A weatherproof camera housing has a spare cable hole in its 6 mm thick back wall. It needs a cover that can be taken off if a lead is added later.

- The hole is 16.5 mm in diameter, and its centre is the datum.
- Four M4 threads surround it, 18 mm apart across and 32 mm apart in height.
- A 3 mm sponge gasket, cut to the cover's outline, goes underneath and is squeezed to 2 mm.
- A rubber lip passes 17 mm to one side of the centre as the housing moves up and down, and a carriage plate stands 19 mm to the other side.
- Cover, gasket and screw heads together may stand at most 9 mm off the wall.
- Rain and sun; no load but the gasket's.
- 20 a year.

Width is what's scarce. With 17 mm to the moving lip, the plate takes 16 mm each side of centre, 32 mm in all, and clears the carriage by 3 mm. Its height is 46 mm. Those sizes leave 4.75 mm of plate outside every screw hole, both ways, so the gasket is pressed beyond the screws as well as round the cable hole.

It is 3 mm thick, which keeps the plate flat between screws 32 mm apart while it squeezes the sponge. With 2 mm of gasket and 2.2 mm of button head, the stack stands 7.2 mm off the wall.

The plate is 5052-H32, laser-cut and coated. The corners are rounded to 3 mm so that the passing lip can't snag, and the four holes are 4.5 mm for M4.

The model, in CadQuery:

```python
"""Head plate."""

import cadquery as cq

HEAD_PLATE = (32, 46, 3)
HEAD_PLATE_SCREWS = (18, 32)
CLEAR = {3: 3.4, 4: 4.5, 5: 5.5, 6: 6.6, 8: 9, 10: 11, 12: 13.5}


def head_plate(t):
    return (
        cq.Workplane("XY")
        .rect(*HEAD_PLATE[:2])
        .extrude(t)
        .edges("|Z")
        .fillet(3)
        .faces(">Z")
        .workplane(origin=(0, 0, t))
        .rarray(*HEAD_PLATE_SCREWS, 2, 2)
        .hole(CLEAR[4])
    )


result = head_plate(HEAD_PLATE[2])
```
